An earthed steel shaft, 20 mm in diameter, passes a live 12 kV copper bar too closely. The bar runs upright, square to the shaft; its near edge is 124 mm from the shaft's axis. Our rule is 125 mm of air between bare live metal and earth, and less only where solid insulation lies between. Design that insulation.

Measured along the shaft from the bar's front face, the bar is 6 mm thick. A bearing bracket stands 147 mm ahead of that face and another 152 mm behind it. The cabinet's side sheet is 34 mm from the shaft's axis.

The shaft makes half a turn, and the insulation may turn with it. In assembly the shaft is pushed lengthwise through whatever surrounds it. Expect condensation. The panel is tested with 42 kV for a minute and a 75 kV impulse. Quantity: 600 a year.

Between the bar's edge and the shaft's surface there are only 124 − 10 = 114 mm, 11 mm short of the rule. A tube over the shaft covers the stretch where that holds. I saw it from filament-wound GRP tube, which insulates and comes ready in this form.

The tube is 225 mm long and reaches about 110 mm past the bar at each end. From the bar to the bare shaft at the tube's ends it is then √(114² + 109²) = 158 mm. Both ends also stay clear of the bearing brackets.

The bore is 20.2 mm, so the shaft slides through and leaves 0.1 mm all round for adhesive. Glued on, the sleeve can't creep along and uncover the shaft. It is 28 mm outside, with a 3.9 mm wall, and leaves 110 mm of air to the bar. Whether wall and air together hold the test voltages has still to be tested.

The part in OpenSCAD (millimetres):

```openscad
// Shaft sleeve. z runs rearward along the shaft from the sleeve's front end, 110 mm ahead of the bar's front face.

$fn = 96;

eps = 0.01;

drive_d = 20;

// insulates the shaft where it passes the live bar
sleeve_bore = drive_d + 0.2;
sleeve_d = 28;
sleeve_y = [1140, 1365];  // from the front of the cabinet's frame; the bar's front face lies at 1250

length = sleeve_y[1] - sleeve_y[0];

difference() {
    cylinder(d = sleeve_d, h = length);
    translate([0, 0, -eps])
        cylinder(d = sleeve_bore, h = length + 2 * eps);
}
```
